Inside a wheel hub, this part connects a motor's magnet ring to the gear it drives. Heights run along the axle from the inner end of its bearings.

- Two ball bearings, 30 mm outside, 7 wide each, from 0 to 14, bonded in.
- A spring-applied brake round them: bore 39 mm, up to 18. Its disc, from 12 to 15, has a hole with two flats 34 mm apart in a 36 mm circle.
- Magnet ring, 114 mm inside and 120 outside, ending at 22.5, bonded on.
- Windings up to 18.5 inside it.
- A sun gear's spigot, 21 mm, from 15 to 23.5: ground as a pilot up to 19.5, knurled beyond.
- Planet pins begin at 24.3 and are greased; no grease may reach the brake.

Torque is 7.5 N m at peak and 4 from the brake, at 600 rpm. The magnets must run true to the bearings. 100 a year.

Grease on one side and a dry brake on the other ask for a closed disc. It has only the 5.8 mm between windings and planet pins; I use 4.5, from 19 to 23.5.

A hub reaches back from it over the bearings, 36 mm across so that it turns inside the brake. The bearings' seat is 30.03 mm, which leaves a thin gap for the bonding compound, with a small shoulder at 14. Two flats, 34 mm apart, drive the brake disc and leave a wall of only 2 mm. That is why I take 7075, which is also non-magnetic and so keeps clear of both the brake's and the motor's field.

At the edge, a spigot of 113.9 mm centres the magnet ring, and a 1 mm lip stops it endways. The sun's spigot presses into a 21 mm bore, where its ground pilot centres it and its knurl carries the 7.5 N m.

All seats are turned in one set-up, so those of magnets, sun and bearings share one axis. In its bonding gap the magnet ring can still sit 0.05 mm off, so it is trued to the bearings' seat with a dial gauge before the compound sets. Only the flats are milled.

The model, in FreeCAD:

```python
"""Rotor bell."""

import FreeCAD as App
import Part
from FreeCAD import Vector

BOND = 0.1
LEAD = 0.5
BEARINGS = {"6004": (20, 42, 12), "6201": (12, 32, 10), "6903": (17, 30, 7), "608": (8, 22, 7), "32005": (25, 47, 15)}
P7 = -0.03
N7 = -0.025
RETAINED = 0.03
SEAT = {name: BEARINGS[name][1] + fit for name, fit in {"6004": N7, "6201": N7, "6903": RETAINED, "608": RETAINED, "32005": P7}.items()}
ROTOR_BEARING_Z = -19
MAGNET_R = (54, 57)
ROTOR_Z = (-21, 4.5)
BELL_Z, BELL_HUB_R, BELL_FLATS, BELL_LIP_R = 1, 18, 34, 59
BRAKE_DISC = (29, -7, -4)
SUN_SPIGOT = (21, -4)


def section(*points):
    """Half the section of a round piece, as (radius, z); a third number chamfers that corner."""
    corners = []
    for i, p in enumerate(points):
        corner = Vector(p[0], 0, p[1])
        if len(p) == 3:
            for q in (points[i - 1], points[(i + 1) % len(points)]):
                along = (Vector(q[0], 0, q[1]) - corner).normalize()
                corners.append(corner + along * p[2])
        else:
            corners.append(corner)
    return Part.Face(Part.makePolygon(corners + corners[:1]))


def make_rotor_bell():
    """Its closed disc keeps the gears' grease off the brake. The bearings' inner end, from which the brief counts, lies at z = -19."""
    seat, seat_z, z0, z1 = SEAT["6903"] / 2, ROTOR_BEARING_Z + 2 * BEARINGS["6903"][2], ROTOR_BEARING_Z, ROTOR_Z[1]
    spigot, lip = MAGNET_R[1] - BOND / 2, z1 - 1
    profile = section((seat, z0, LEAD), (BELL_HUB_R, z0, 0.3), (BELL_HUB_R, BELL_Z - 1), (spigot, BELL_Z - 1, LEAD), (spigot, lip), (BELL_LIP_R, lip), (BELL_LIP_R, z1),
                      (SUN_SPIGOT[0] / 2, z1, LEAD), (SUN_SPIGOT[0] / 2, seat_z + 0.5), (seat - 2, seat_z + 0.5), (seat - 2, seat_z), (seat, seat_z))
    bell = profile.revolve(Vector(0, 0, 0), Vector(0, 0, 1), 360)
    width, length, height = BELL_HUB_R + 1 - BELL_FLATS / 2, 4 * BELL_HUB_R, BRAKE_DISC[2] + 1 - z0
    flats = [Part.makeBox(width, length, height, Vector(x, -length / 2, z0)) for x in (BELL_FLATS / 2, -BELL_HUB_R - 1)]
    return bell.cut(flats).removeSplitter()


result = make_rotor_bell()
Part.show(result)
```
